A crossed roller bearing turns slowly, at up to 20 rpm, in a robot joint. Its neighbouring rollers would rub against each other, so one small part has to sit between each pair.

- Rollers: 5 mm in diameter, 4.8 mm long, 30 in the ring. Each axis is nearly square to the next.
- The rollers' centres lie on a circle of 60 mm. The grooves of the two bearing rings form a square channel round them, 5 mm from wall to wall, and the part must clear its walls.
- At their closest, two neighbouring rollers are 1.24 mm apart.
- Added up round the ring, the free travel must stay under 1.5 mm, or a part could slip out from between its rollers.
- It goes in through a round hole of 7.5 mm, in turn with the rollers.
- It only pushes rollers along; the bearing load does not pass through it.
- It runs in grease, at 0 to 40 °C, and should let grease reach the rollers.
- 600,000 are needed a year.

At 600,000 a year and almost no load, this is a moulding in PA6, which slides well on steel.

Each face is a hollow of 2.52 mm radius, just over the roller's 2.5 mm. The two hollows are crossed, because the rollers are. They leave a web of 1.19 mm in a gap of 1.24 mm. That is just under 0.05 mm per place, or 1.4 mm over 30 places, inside the 1.5 mm limit. But webs only 0.01 mm thinner would add 0.3 mm and miss it. So 1.19 mm is the least that the web may measure: its tolerance is +0.04/0 mm, and the tool aims at 1.21 mm. It is measured on parts that have taken up moisture from the air, since PA6 swells. At 1.23 mm, 0.2 mm of free travel is left round the ring.

The body is 4 mm across and 2.7 mm long, so its lips reach about 0.75 mm past the web on each side and hold it between the rollers. Bedded square to both rollers, it sits 0.5 mm inside their circle and still clears the channel's walls by 0.1 mm. A 1.2 mm hole through the middle holds grease.

The mould parts round the waist, with 1° of draft each way. Both hollows then open along the pull, and the tool needs no slides.

The model, in CadQuery:

```python
"""Spacer. Two crossed hollows cradle the neighbouring rollers; the hole holds grease."""

import cadquery as cq

ROLLER_LENGTH = 4.8
SPACER_D, SPACER_WEB, SPACER_LENGTH, SPACER_HOLLOW_R = 4, 1.19, 2.7, 2.52
SPACER_HOLE_D, SPACER_DRAFT = 1.2, 1

centre = SPACER_HOLLOW_R + SPACER_WEB / 2
upper_hollow = (
    cq.Workplane("XZ")
    .center(0, centre)
    .circle(SPACER_HOLLOW_R)
    .extrude(ROLLER_LENGTH / 2, both=True)
)
lower_hollow = (
    cq.Workplane("YZ")
    .center(0, -centre)
    .circle(SPACER_HOLLOW_R)
    .extrude(ROLLER_LENGTH / 2, both=True)
)

spacer = (
    cq.Workplane("XY")
    .circle(SPACER_D / 2)
    .extrude(SPACER_LENGTH / 2, both=True, taper=SPACER_DRAFT)
    .faces(">Z")
    .workplane()
    .hole(SPACER_HOLE_D)
    .cut(upper_hollow)
    .cut(lower_hollow)
)

result = spacer
```
